This part closes a robot's control box, shows its controls and holds its circuit board. Datum: seam plane, w outward; x/y from midway between the four box screws, in mm.

- Box rim: 86 wide, y −28.3 to 29.5.
- Board: x ±40.85, y −21 to 22.6, corner radius 3, front w 4. 2 mm screws into the box: ±38.7/±8. Tapping screws, 2 mm, from behind, tips at w 8.4: −17/−3, 24.5/−2.8.
- Ø4.8 button caps, Ø6.8 flanges topping at w 9.1, stroke 0.25: −8.2/−3, −25.8/−3, −17/5.8, −17/−11.8, 28.8/4.2, 28.8/−9.7.
- Light guides 4.2 × 2, shoulders at w 9.2: −23.4/15.8, −11.7/15.8, 0/15.8, 11.7/15.8, 19/5.5, 19/−3, 19/−11.5.
- Sockets facing out: 9.9 × 4.9 at 25.2/15; Ø6.1 on a Ø8 body ending at w 10.7, at −36.5/15.5.
- Switch slider: x −27.8 to −18.2, tip y 26, w 9.4. Its body: x −29 to −17, y 18 to 22, top w 7.2.
- Sockets across the seam, up to w 2.4: both sides, y ±5; top, x ±3.
- Indoors, thumb pressure; 5,000 yearly.

Nearly everything here points outward along w, so I mould the cover in ABS between one cavity and one core. The slider's opening lies in a slanted top edge and is also formed along w. The seam sockets get notches in the rim. No slide is needed.

The panel is 1.8 mm thick and lies 1 mm below the highest face. Four hollow bosses reach down to the board at w 4, so the box screws clamp it. Two more bosses with 1.6 mm pilots take the tapping screws from behind, 4.4 mm deep. These keep board and cover together when the box is opened.

Button holes are 5.2 mm for 4.8 mm caps. Behind each, the panel is relieved to w 9.4. That leaves 0.3 mm above the flange, so no switch is held down. The light guides' shoulders rest on the panel's inner face at w 9.2.

Two gaps allow for the board's tolerances. A routed edge may lie 0.1 mm out, and the board can shift 0.1 mm on its screws. Side walls of 2 mm would leave it 0.08 mm a side, so they are 1.8 mm thick between the seam and w 4.2, which gives 0.28 mm. The Ø6.1 socket's pins can shift another 0.1 mm in the board, so the socket may stand 0.2 mm out. A 6.2 mm hole would leave 0.05 mm round it; mine is 6.6 mm and leaves 0.25 mm. The pocket behind the hole leaves 0.23 mm round the end of the Ø8 body.

CAD program (build123d, mm):

```python
"""Controller cover. The brief's x is X, its y is Z - 101 and its w is -58 - Y."""

from functools import cache
from build123d import *

DRAFT = 0.6
GRID = 8  # the box screws' distance from the datum along the brief's y
CROSS = [(GRID, 0), (0, GRID), (-GRID, 0), (0, -GRID)]
M2_HOLE = 2.2
SIDES = (-1, 1)
SOCKET_L = 9.9
SOCKET_W = 4.9
SHELL_WALL = 2
PCB = 1.6
BOX_X, BOX_LOW, BOX_TOP, BOX_SEAM, BOX_FACE, PANEL_Y, PANEL_IN = 43, 72.7, 130.5, -58, -70, -69, -67.2
MAIN_Y = -60.4
MAIN_Z = 101
PANEL_SCREWS = [(s * 38.7, MAIN_Z + v * GRID) for s in SIDES for v in SIDES]
PAD_AT, PAD_R = (-17, 98), 8.8
LID_SCREWS = [PAD_AT, (24.5, 98.2)]
BUTTONS = [(PAD_AT[0] + u * PAD_R / GRID, PAD_AT[1] + v * PAD_R / GRID) for u, v in CROSS] + [(28.8, 105.2), (28.8, 91.3)]
LIGHTS = [(11.7 * k, 116.8) for k in (-2, -1, 0, 1)] + [(19, PAD_AT[1] + 8.5 * k) for k in (1, 0, -1)]
BUTTON_D = 4.8
LIGHT_L = 4.4
LIGHT_W = 2.2
JACK_AT = (-36.5, 116.5)
PANEL_SOCKET = (25.2, 116)
SWITCH_AT = (-23, 121)
LINK_AT = (0, 118.5)


def discs(d, centres=((0, 0),)):
    with BuildSketch() as sketch:
        with Locations(*centres):
            Circle(d / 2)
    return sketch.sketch


def pads(length, width, centres=((0, 0),), radius=0):
    with BuildSketch() as sketch:
        with Locations(*centres):
            RectangleRounded(length, width, radius) if radius else Rectangle(length, width)
    return sketch.sketch


def field(u0, u1, v0, v1, radius=0):
    return pads(abs(u1 - u0), abs(v1 - v0), [((u0 + u1) / 2, (v0 + v1) / 2)], radius)


def outline(*corners):
    """A closed outline through corners (u, v) or (u, v, radius)."""
    points = [c[:2] for c in corners]
    if sum(a[0] * b[1] - a[1] * b[0] for a, b in zip(points, points[1:] + points[:1])) < 0:
        points.reverse()
    with BuildSketch() as sketch:
        Polygon(*points, align=None)
        for u, v, radius in [c for c in corners if len(c) == 3]:
            fillet(sketch.vertices().sort_by_distance((u, v, 0))[0], radius)
    return sketch.sketch


def symmetric(*corners):
    """The outline whose right half runs through the corners."""
    return outline(*corners, *[(-c[0], *c[1:]) for c in reversed(corners)])


def prism(sketch, start, end, along="Z", draft=0, mode=Mode.ADD):
    """Extrudes a sketch between two places on an axis; with draft it narrows toward the end.
    The sketch's coordinates are (y, z) along X, (x, z) along Y and (x, y) along Z."""
    plane, way = {"X": (Plane.YZ, 1), "Y": (Plane.XZ, -1), "Z": (Plane.XY, 1)}[along]
    with BuildPart() as feature:
        extrude(sketch, amount=abs(end - start), dir=(0, 0, 1), taper=draft)
        if way * (end - start) < 0:
            mirror(about=Plane.XY, mode=Mode.REPLACE)
    add(plane.offset(way * start) * feature.part, mode=mode)


def cut(sketch, start, end, along="Z", draft=0):
    prism(sketch, start, end, along, draft, Mode.SUBTRACT)


def trim(sketch, start, end, along="Z", draft=0):
    prism(sketch, start, end, along, draft, Mode.INTERSECT)


def box_outline(wall=0):
    x, low, top = BOX_X - wall, BOX_LOW + wall, BOX_TOP - wall
    return symmetric((x - 1.8, low), (x, low + 7), (x, top - 7), (x - 1.8, top))


def box_profile(wall=0, face=BOX_FACE):
    """Seen from the side, with the two slanted edges of the panel."""
    return outline((0, BOX_LOW + wall - 0.5), (BOX_SEAM - 1.5 + 0.4 * wall, BOX_LOW + wall - 0.5), (face, 80.3 + (face - BOX_FACE) * -0.75 + 1.25 * wall), (face, 121.5 + (face - BOX_FACE) * 0.9 - 1.35 * wall), (BOX_SEAM - 1.5 + 0.4 * wall, BOX_TOP - wall + 0.5), (0, BOX_TOP - wall + 0.5))


def socket_notches(start, end, mode=Mode.SUBTRACT):
    """The side sockets and the PC socket look out through the seam."""
    prism(pads(11, SOCKET_L + 0.6, [(s * 38.5, MAIN_Z) for s in SIDES]) + field(-3.3, 3.3, LINK_AT[1] - 1.5, BOX_TOP + 2), start, end, "Y", mode=mode)


def chevron(u, v):
    """The raised angle beside the direction button on that side of the pad."""
    corners = [(8.3, 5.7), (14, 0), (8.3, -5.7), (7.7, -5.1), (12.8, 0), (7.7, 5.1)]
    return outline(*[(PAD_AT[0] + (a * u - b * v) / GRID, PAD_AT[1] + (a * v + b * u) / GRID) for a, b in corners])


def cover_room():
    board, x = MAIN_Y - PCB, SWITCH_AT[0]
    with BuildPart() as room:
        prism(box_outline(SHELL_WALL), BOX_SEAM, PANEL_IN, "Y", draft=1)
        prism(field(1.8 - BOX_X, BOX_X - 1.8, BOX_LOW + 7, BOX_TOP - 7), BOX_SEAM, board - 0.2, "Y", draft=1)  # thinner side walls make room for the board's routed edges
        trim(box_profile(SHELL_WALL, PANEL_IN), -50, 50, "X")
        cut(discs(6.4, PANEL_SCREWS), PANEL_IN, board, "Y", draft=1)
        cut(discs(4.4, LID_SCREWS), PANEL_IN, board, "Y", draft=DRAFT)
        prism(discs(8.6, [JACK_AT]), board, PANEL_Y + 0.2, "Y", draft=DRAFT)
        prism(field(x - 6.4, x + 6.4, 118, 123.4), BOX_SEAM, board - 3.5, "Y", draft=DRAFT)
        prism(field(x - 5.1, x + 5.1, 122, 127.2), BOX_SEAM, board - 2.8, "Y", draft=DRAFT)
        prism(discs(7.4, BUTTONS), board, PANEL_IN - 0.2, "Y")  # the caps have 0.3 of play, so that no switch is held down
        socket_notches(BOX_SEAM, MAIN_Y - 0.2, Mode.ADD)
    return room.part


@cache
def make_controller_cover():
    board, x = MAIN_Y - PCB, SWITCH_AT[0]
    with BuildPart() as cover:
        prism(box_outline(), BOX_SEAM, BOX_FACE, "Y", draft=1)
        trim(box_profile(), -50, 50, "X")
        prism(outline((BOX_SEAM, 126), (BOX_SEAM, BOX_TOP + 0.6), (BOX_SEAM - 5, BOX_TOP + 0.4), (BOX_FACE + 2.5, 125.2), (BOX_FACE + 5, 123)), -6.3, 6.3, "X")  # the PC socket's hood
        prism(discs(9.6, [(0, BOX_SEAM)]) & field(-5, 5, BOX_SEAM, BOX_FACE), BOX_TOP, BOX_TOP + 1.2)
        add(cover_room(), mode=Mode.SUBTRACT)
        cut(outline((-40.6, 84), (40.6, 84), (40.6, 116.7), (32, 116.7), (32, 119.6), (-29.5, 119.6), (-29.5, 111.4), (-40.6, 111.4)), BOX_FACE, PANEL_Y, "Y")
        prism(discs(8.8, BUTTONS[4:]), PANEL_Y, BOX_FACE + 0.2, "Y")
        for u, v in CROSS:
            prism(chevron(u, v), PANEL_Y, BOX_FACE + 0.2, "Y")
            ring = [(PAD_AT[0] + u / 2, PAD_AT[1] + v / 2)]
            prism(discs(3.4, ring) - discs(2.6, ring), PANEL_Y, PANEL_Y - 0.25, "Y")
        cut(discs(BUTTON_D + 0.4, BUTTONS) + pads(LIGHT_L, LIGHT_W, LIGHTS) + pads(SOCKET_L + 0.5, SOCKET_W + 0.4, [PANEL_SOCKET]) + discs(6.6, [JACK_AT]), BOX_FACE, PANEL_IN + 1, "Y")
        cut(discs(9.6, [JACK_AT]) + field(32.8, 41.4, 117.4, 120.9), BOX_FACE, BOX_FACE + 0.3, "Y")  # round the jack, and the name plate
        cut(discs(1.6, LID_SCREWS), board, PANEL_IN - 0.2, "Y")
        cut(discs(4.3, PANEL_SCREWS), BOX_FACE, board - 1.4, "Y", draft=DRAFT)
        cut(discs(M2_HOLE, PANEL_SCREWS), board - 1.4, board, "Y")
        cut(field(x - 5.2, x + 5.2, 123.9, 127.3), BOX_FACE, board, "Y", draft=DRAFT)
    return cover.part


result = make_controller_cover()
```
